Weight for the handle of an underwater pool cleaner, which keeps it on the floor.

- At least 140 g.
- It drops into a round pocket of 24.3 mm bore. Heights count from the pocket's floor.
- A plastic plug closes the pocket. Its skirt begins at 34.2 mm and is 20.9 mm across inside; the underside of its head is at 50.5 mm.
- Two tongues in that skirt bend inward by 0.9 mm as the plug snaps in, and need room for it.
- Pool water reaches the pocket through drain holes, all season.
- No sharp edges against the plastic.
- 60,000 a year.

Chlorinated water rules out plain steel, and the pocket is too small for a light metal, so I take stainless steel 316. It is turned from bright 24 mm bar in one chucking, which leaves the full diameter unmachined and 0.15 mm of room a side in the pocket.

The thick part is 34 mm long and ends 0.2 mm below the plug's skirt. A plain cylinder of that length weighs about 123 g, which is too little. So a neck of 18 mm goes on up into the plug for another 16 mm, and the total is 19.4 cm³, or 155 g. The neck leaves 1.45 mm beside the skirt, enough for the tongues to bend in by 0.9 mm, and 0.5 mm under the head. The two upper edges have 1 mm chamfers. After turning it is tumbled, which blunts the bottom edge, and passivated.

The part in CadQuery (millimetres):

```python
"""Ballast."""

import cadquery as cq

BALLAST_D, BALLAST_NECK, BALLAST_CHAMFER, BALLAST_S = 24, 18, 1, (79, 113, 129)

r, neck, edge = BALLAST_D / 2, BALLAST_NECK / 2, BALLAST_CHAMFER
shoulder, length = BALLAST_S[1] - BALLAST_S[0], BALLAST_S[2] - BALLAST_S[0]

ballast = (
    cq.Workplane("XY")
    .circle(r)
    .extrude(shoulder)
    .faces(">Z")
    .edges()
    .chamfer(edge)
    .union(
        cq.Workplane("XY")
        .circle(neck)
        .extrude(length)
        .faces(">Z")
        .edges()
        .chamfer(edge)
    )
)

result = ballast
```
